- Holds down the front foot of a removable sheet metal shroud on a robot station. The shroud slides in horizontally and is screwed only at its far end.
- It stands on a steel deck 8 mm thick.
- The shroud's foot flange lies on the deck: 1.5 mm thick, 30 mm wide, powder coated. Its free edge runs in the sliding direction and is the datum. The part may stand on the open deck beyond that edge.
- The flange must slide under without tools and without being lifted.
- Load: someone pulls the shroud upward, 300 N at each hold-down.
- Indoors, dust.
- Two per station, 400 a year.

A fixed hook does the job with no moving part. Its foot stands on the deck 1 mm clear of the flange's edge, and a nose reaches 14 mm over the flange. The slot is 2.2 mm high, which leaves 0.7 mm over the 1.5 mm sheet for coating and an uneven deck.

With 300 N at the nose's tip, the lever to its root is 15 mm. The root is 11.8 high and 8 thick, so the stress is 300 × 15 / (8 × 11.8² / 6) = 24 MPa, which mild steel carries easily.

The whole shape is one flat outline, laser cut from 8 mm S235 plate and welded to the deck on its 19 mm foot. The two upper corners are chamfered by 4 mm.

The model, in build123d:

```python
"""Shroud cleat. The shroud's foot flange, whose edge is x = 0, slides under its nose along z. The deck's face is y = 0, and y is up."""

from build123d import *

def outline(*corners, on=Plane.XY):
    """A face through the corners; a third number chamfers that corner."""
    points = []
    for k, corner in enumerate(corners):
        here = Vector(*corner[:2])
        points += [here + (Vector(*corners[n % len(corners)][:2]) - here).normalized() * corner[2] for n in (k - 1, k + 1)] if len(corner) > 2 else [here]
    return on * Face(Wire.make_polygon(points))


DECK_T = 8
T = 1.5

with BuildPart() as cleat:
    extrude(outline((-20, 0), (-1, 0), (-1, T + 0.7), (14, T + 0.7), (14, 14, 4), (-20, 14, 4)), DECK_T / 2, both=True)

result = cleat.part
```
